- Job: one rung of a shelf rack; a shelf's side flange slides on it. Thirteen sit one above the other at a pitch of 12.7.
- Datum: the cabinet wall and the middle of the rack's depth.
- Two upright wires, 4 thick, stand against the wall, 152.5 in front of and behind the middle.
- The shelf's flange covers 5.5 to 23.5 from the wall. Its tray hangs down at 23.5, so nothing may reach that far.
- Load: 30 N down from each side of the shelf. A shelf let go when far out also prises the rail above it up with 20 N near mid-span.
- Must conduct from shelf to upright.
- 52,000 a year, all alike.

A straight wire across the uprights would lie under the flange's outer edge only. I want it near the flange's middle, 14 mm from the wall. So the rail runs straight there for most of its length, and each end slants back at 27 degrees to cross its upright, ending 1.5 mm past the weld. Two bends of R5 do this on a wire bender, and no bracket is needed.

The shelf's folded side is much stiffer than the wire, so its weight goes mostly to the rail's ends. The upward prising is the harder case. With the welds holding both ends, 20 x 305 / 8 = 763 N mm; on 3 mm wire that is about 290 MPa. Annealed wire would yield, so the C10C is used hard-drawn. The welds' hold is to be tested.

At this pitch a 3 mm wire leaves 9.7 mm between rails for the flange. The finished rack is chrome plated, which slides well and conducts.

CAD program (CadQuery, mm):

```python
"""Rack rail. The middle of its straight run is x = 0, and the cabinet wall is at x = 14; y = 0 is the middle of the rack's depth."""

from math import cos, radians, sin, tan
import cadquery as cq

SIZE = 457
T = 6
INNER = SIZE / 2 - T
RACK_SPAN = 305
UPRIGHT_D = 4
RAIL_D = 3
RAIL_X = 208.5
RAIL_BEND = 27
RAIL_R = 5
RAIL_TAIL = 1.5
UPRIGHT_X = INNER - UPRIGHT_D / 2
CROSSING = (UPRIGHT_D + RAIL_D) / 2 - 0.1  # each end of a rail lies across an upright; of the weld's set-down of 0.5 only a trace is drawn
RAIL_REACH = (UPRIGHT_X - RAIL_X - CROSSING * cos(radians(RAIL_BEND))) / sin(radians(RAIL_BEND))  # from the bend to the weld
RAIL_SLANT = RAIL_REACH + RAIL_TAIL
RAIL_RUN = RACK_SPAN + 2 * (CROSSING * sin(radians(RAIL_BEND)) - RAIL_REACH * cos(radians(RAIL_BEND)))

a = radians(RAIL_BEND)
x, y = RAIL_SLANT * sin(a), RAIL_RUN / 2 + RAIL_SLANT * cos(a)
t = RAIL_R * tan(a / 2)  # from the corner to where the bend begins

path = (
    cq.Workplane("XY")
    .moveTo(x, -y)
    .lineTo(t * sin(a), -RAIL_RUN / 2 - t * cos(a))
    .tangentArcPoint((0, -RAIL_RUN / 2 + t), relative=False)
    .lineTo(0, RAIL_RUN / 2 - t)
    .tangentArcPoint((t * sin(a), RAIL_RUN / 2 + t * cos(a)), relative=False)
    .lineTo(x, y)
)

result = (
    cq.Workplane(cq.Plane(origin=(x, -y, 0), xDir=(0, 0, 1), normal=(-sin(a), cos(a), 0)))
    .circle(RAIL_D / 2)
    .sweep(path)
)
```
